- Joins one end of a robot's upper-arm tube to a joint housing. Two per arm, 6,000 a year.
- Datum: the housing's port face, z = 0, with z toward the tube.
- Housing: 116 mm across, with a recess 110 mm wide and 5 mm deep. Ten M4 threads, 10 mm deep, start at its floor on a 99 mm circle, at 30, 60, 90, 120 and 150° and opposite.
- A radial M2.5 lock screw comes through the housing at 0°, z = -2.5.
- Tube: 86 mm outside, with a seat of 78.5 mm bore, 26 mm deep. Its end stands at z = 6. A 4 mm spring pin, 6 mm long, enters it at 0°, z = 17.
- Two wire pairs pass through the middle.
- Bending: 150 N m at peak, 282 N m in a rare emergency stop.
- Indoors, IP54.

The flange must carry bending from a screw circle into a thin tube and stay open for wires. I turn it from hollow 6061-T6 bar, because every main face is round and the 68 mm bore is then mostly there already.

A 109.94 mm spigot centres it in the recess. The collar starts at z = 0.1, so the screws pull the spigot's end face, not the collar, against the housing. In the 282 N m stop the most loaded of the ten M4 sees 282 x 0.866 / (4 x 0.0495) = 1.2 kN, against about 3.7 kN of preload at 3 N m. Their heads sit in 2 mm counterbores.

The plug is 78.4 mm across and 25 mm long, which leaves 0.05 mm all round for adhesive. The pin's hole is blind and leaves 2.8 mm of plug wall. A 2 mm fillet eases the corner between disc and neck.

The model, in build123d:

```python
"""Tube flange."""

from math import dist, pi
from types import SimpleNamespace
from build123d import *

UPPER_ARM = 425
SLIP = 0.03
BOND = 0.025
BEARING_PLAY = 0.012
LEAD_IN, END_PLAY = 0.5, 0.3
PITCH = {2.5: 0.45, 3: 0.5, 4: 0.7, 5: 0.8, 6: 1, 8: 1.25}
CLEARANCE = {3: 3.4, 4: 4.5, 5: 5.5, 6: 6.6, 8: 8.5}
TAP_RUN_OUT = 1.6  # pitches of drilled hole under a thread
SPIGOT, LIP = 5, 3
COLLAR_GAP = 0.1
NOSE_STEP = 1.7
COLLAR_RIM = 1.4
LOCK_M = 2.5
LOCK_DEPTH = 4.6
GASKET_T, GASKET_SQUEEZE = 2, 0.65  # closed-cell foam
SLEEVE_WALL = 3.2
MAGNET_OVERHANG = 2
STAR_T = 1
LINING_T = 1
PRESSURE_T = 1
SHIM_T = 0.5
TAIL_L = 8
CLUTCH_TO_PLATE = 9.5
LINE_PITCH = 0.08
BOSS_H = 7
BOARD_T = 1.6
BOARD_STANDOFF = 10
LINER_PROUD = 0.5


def module(**sizes):
    """A module's sizes, with the levels that follow from its stack of parts."""
    s = SimpleNamespace(**sizes)
    s.spigot_r = s.r - LIP
    s.nose_r = s.r - NOSE_STEP
    s.seat_z = s.gear_z + s.gear_len
    s.floor_z = s.seat_z + s.web
    s.stator_z = s.floor_z + 1 + s.coil_h
    s.rotor_top = s.stator_z + s.stack + MAGNET_OVERHANG
    s.clutch_z = s.rotor_top + s.shoulder_h
    s.star_z = s.clutch_z + LINING_T
    s.pressure_z = s.star_z + STAR_T + LINING_T
    s.thrust_z = s.clutch_z - PRESSURE_T
    s.spring_z = s.thrust_z - s.spring_h
    s.shim_z = s.spring_z - SHIM_T
    s.flat_z = s.thrust_z - s.spring_h / 2
    s.tail_z = s.clutch_z + TAIL_L
    s.plate_z = s.clutch_z + CLUTCH_TO_PLATE
    s.board_z = s.plate_z + BOSS_H
    s.parts_z = s.board_z + BOARD_T
    s.guard_z = s.parts_z + BOARD_STANDOFF
    s.axle_top = s.guard_z - 2 * LINER_PROUD
    s.front_z = s.gear_z - s.bearing[2] - END_PLAY
    s.hub_z = s.front_z - 0.5
    s.clip_z = s.pressure_z + PRESSURE_T
    s.code_r = s.code_lines * LINE_PITCH / (2 * pi)
    s.sleeve_r = s.stator_r + SLEEVE_WALL
    s.bearing_seat_r = s.bearing[1] / 2 + BEARING_PLAY
    s.lip_r = s.bearing[1] / 2 - 1.5
    s.coil_r = s.stator_r - s.stator_rim + 1
    s.lead_r = s.sleeve_r + 2.4
    s.board_r = s.spigot_r - 0.6
    s.race_r = s.bearing[0] / 2 + 0.16 * (s.bearing[1] - s.bearing[0])
    s.axle_r = s.axle_bearing[0] / 2
    s.axle_seat_r = (s.axle_bearing[1] - 0.016) / 2  # N7
    s.seam_angles = [side + a for side in (90, 270) for a in s.seam_spread]
    s.gear_angles = [(k + 0.5) * 360 / s.gear_screws for k in range(s.gear_screws)]
    s.port_plane = Plane((s.port, 0, s.axis), x_dir=(0, 0, 1), z_dir=(1, 0, 0))
    s.rim_plane = Plane(Pos(0, 0, s.axis + s.rim) * Rot(0, -s.rim_slant, 0))
    s.cap_plane = s.rim_plane.offset(GASKET_T - GASKET_SQUEEZE)
    return s


LARGE = module(
    name="Large", r=58, axis=65.35, port=70.5, blend=12, seam=7.5, rim=37.5, rim_slant=21,
    cap_top=70.5, cap_slant=9, crown=4, cap_edge=12, cap_rib=0, cap_screw_r=50, cap_posts={40: 25, 140: 15, 220: 15, 320: 25},
    m=4, seam_r=49.5, seam_spread=(-60, -30, 0, 30, 60), seam_screw=16, seam_thread=10, keyhole=8.6, twist=9, port_bore=43,
    gear_size=25, rated=108, peak=150, gear_r=55, gear_z=8, gear_len=34, ring_len=24, hat_t=3,
    spline_r=42.5, spline_len=9, tooth_r=31, wave_bore=14.5, roller=4.2,
    gear_screws=12, gear_screw_r=51, gear_screw=35, gear_thread=12.1, out_screw_r=38.5, out_screw=16, out_seat=-0.5,
    seat_seal=(79, 1.5), flange_seal=(66, 1.5), seal_groove=(2, 1.2),
    bearing=(40, 52, 7), axle_bearing=(17, 26, 5), axle_bore=7, web=8.5, pocket=28, sill_h=3.5,
    stator_r=42.5, stack=16, coil_h=5.5, stator_rim=2.2, gap_r=31.5, rotor_bore=25.5, motor_torque=1.7, torque_constant=0.13,
    shaft_grip=0.02, shoulder_h=0, tail_r=12.5, star_root=(17.3, 3.2, 8), pin_r=28, circlip=(23.9, 1.2, 3),
    wave_spring=(26, 33, 0.4, 4, 142), spring_h=2.5, lining_r=16.5, tongues=(3.5, 46),
    code_lines=1500, ring_r=19, posts=(60, 120, 205, 300), solenoid_at=180, leads_at=243, reader_at=20, ring_reader_at=90,
    wire_z=122, motor_lead=("AWG16 {} PTFE", 13, 75),  # crest of the wires under the cap; wire, amps and length
    bridge=(25, 280, 22, 16),  # radius, angle, length and width of the transistors' field
    sockets={"port power": (34, 22), "port data": (34, -20), "axle power": (33, 68), "axle data": (31, 112), "motor": (46, 280), "brake": (44, 158)},
    power_pins=(2, 1),  # plus and minus, as moulded on an XT30
    tails={"port power": 36, "port data": 50, "axle power": 48, "axle data": 60, "brake": 32},  # free wire from each plug to its tie or coil
)
SMALL = module(
    name="Small", r=37.5, axis=53, port=41.65, blend=6, seam=8, rim=26.5, rim_slant=19,
    cap_top=57, cap_slant=0, crown=1, cap_edge=7, cap_rib=0.4, cap_screw_r=30, cap_posts={60: 20, 180: 20, 300: 20},
    m=3, seam_r=30, seam_spread=(-45, -15, 15, 45), seam_screw=14, seam_thread=6.8, keyhole=6.8, twist=12, port_bore=25,
    gear_size=14, rated=11, peak=28, gear_r=35, gear_z=6.5, gear_len=23.5, ring_len=15, hat_t=2.5,
    spline_r=25, spline_len=7, tooth_r=17.6, wave_bore=7, roller=2.8,
    gear_screws=8, gear_screw_r=32, gear_screw=22, gear_thread=7.8, out_screw_r=22, out_screw=12, out_seat=-0.5,
    seat_seal=(55, 1), flange_seal=(36, 1), seal_groove=(1.5, 0.8),
    bearing=(17, 26, 5), axle_bearing=(12, 21, 5), axle_bore=5, web=7, pocket=17, sill_h=2.5,
    stator_r=25, stack=8, coil_h=4, stator_rim=1.6, gap_r=17.5, rotor_bore=13, motor_torque=0.25, torque_constant=0.09,
    shaft_grip=0.012, shoulder_h=3, tail_r=8.5, star_root=(12.2, 2.5, 6), pin_r=22, circlip=(16.2, 1, 2.3),
    wave_spring=(17.6, 23, 0.2, 3.3, 38), spring_h=2, lining_r=11.5, tongues=(3, 29.5),
    code_lines=1300, ring_r=15, posts=(80, 160, 280), solenoid_at=210, leads_at=240, reader_at=55, ring_reader_at=90,
    wire_z=98, motor_lead=("AWG22 {} silicone", 2, 60),
    bridge=(17.5, 270, 15, 10),
    sockets={"port power": (27, 30), "port data": (26, -25), "axle power": (26, 84), "axle data": (19, 112), "motor": (29.3, 270), "brake": (26.5, 160)},
    power_pins=(1, 2),
    tails={"port power": 32, "port data": 36, "axle power": 40, "axle data": 42, "brake": 26},
)
TUBE_D = 86
TUBE_FLANGE = 3.5
TUBE_FILLET = 2
TUBE_NECK = 6
TUBE_SINK_D = 7.5
TUBE_SINK = 2
TUBE_SEAT, TUBE_PLUG, TUBE_PLUG_BORE = 78.5, 25, 68  # the flanges' plugs are bonded and pinned in the tube
TUBE_L = UPPER_ARM - 2 * (LARGE.port + TUBE_NECK)
CROSS_PIN, CROSS_PIN_Z, CROSS_PIN_AT = (4, 6), 11, 270  # the pin's diameter and length, its distance from the tube's end, and a default angle that this flange replaces with 0
CROSS_PIN_DEPTH = CROSS_PIN[1] + 0.2
DOWN = (Align.CENTER, Align.CENTER, Align.MAX)
CUT = Mode.SUBTRACT


def round_about(r, angles, z=0, turn=Location()):
    """Places on a circle, each with its x outward."""
    return [Rot(0, 0, a) * Pos(r, 0, z) * turn for a in angles]


def chamfered(corners):
    """The points of a closed outline whose corners are (r, z) or (r, z, chamfer)."""
    points = []
    for before, corner, after in zip(corners[-1:] + corners, corners, corners[1:] + corners[:1]):
        if len(corner) == 2:
            points.append(corner)
            continue
        r, z, size = corner
        for other in (before, after):
            share = size / dist((r, z), other[:2])
            points.append((r + (other[0] - r) * share, z + (other[1] - z) * share))
    return points


def half_section(corners):
    with BuildSketch(Plane.XZ) as sketch:
        Polygon(*chamfered(corners), align=None)
    return sketch.sketch


def tapped_holes(places, m, depth):
    with Locations(*places):
        Cylinder(m / 2, depth, align=DOWN, mode=CUT)
        Cylinder((m - PITCH[m]) / 2, depth + TAP_RUN_OUT * PITCH[m], align=DOWN, mode=CUT)


def plain_holes(places, d, depth):
    with Locations(*places):
        Cylinder(d / 2, depth, align=DOWN, mode=CUT)


def lock_place(r):
    return Pos(r, 0, -SPIGOT / 2) * Rot(0, 90, 0)


def spigot_corners(s):
    return [(s.spigot_r - SLIP, -SPIGOT, LEAD_IN), (s.spigot_r - SLIP, COLLAR_GAP), (s.r, COLLAR_GAP, 0.3), (s.r, COLLAR_RIM, 0.2)]


def cross_pin_place(z, r=SMALL.r, angle=CROSS_PIN_AT):
    """On a tube's outside. The spring pins clock the axes at its ends parallel and back the two bonds; they give to the holes' scatter and stop on their floors."""
    return round_about(r, [angle], z, Rot(0, 90, 0))[0]


def cross_pin_holes(*places):
    plain_holes(places, CROSS_PIN[0], CROSS_PIN_DEPTH)


FLANGE_PIN, *UPPER_PINS = [cross_pin_place(z, TUBE_D / 2, 0) for z in (TUBE_NECK + CROSS_PIN_Z, CROSS_PIN_Z, TUBE_L - CROSS_PIN_Z)]


def tube_flange_corners():
    plug_r, top = TUBE_SEAT / 2 - 2 * BOND, TUBE_NECK + TUBE_PLUG
    return [
        (TUBE_PLUG_BORE / 2, -SPIGOT, 1), *spigot_corners(LARGE)[:-1], (LARGE.r, TUBE_FLANGE, 0.3), (TUBE_D / 2, TUBE_FLANGE), (TUBE_D / 2, TUBE_NECK),
        (plug_r, TUBE_NECK), (plug_r, top, LEAD_IN), (TUBE_PLUG_BORE / 2, top, 1)]


screws = round_about(LARGE.seam_r, LARGE.seam_angles, TUBE_FLANGE)
with BuildPart() as flange:
    revolve(half_section(tube_flange_corners()), Axis.Z)
    fillet(flange.edges().sort_by_distance((0, TUBE_D / 2, TUBE_FLANGE))[0], TUBE_FILLET)
    plain_holes(screws, CLEARANCE[LARGE.m], TUBE_FLANGE + SPIGOT)
    plain_holes(screws, TUBE_SINK_D, TUBE_SINK)
    tapped_holes([lock_place(LARGE.spigot_r)], LOCK_M, LOCK_DEPTH)
    cross_pin_holes(FLANGE_PIN)

result = flange.part
```
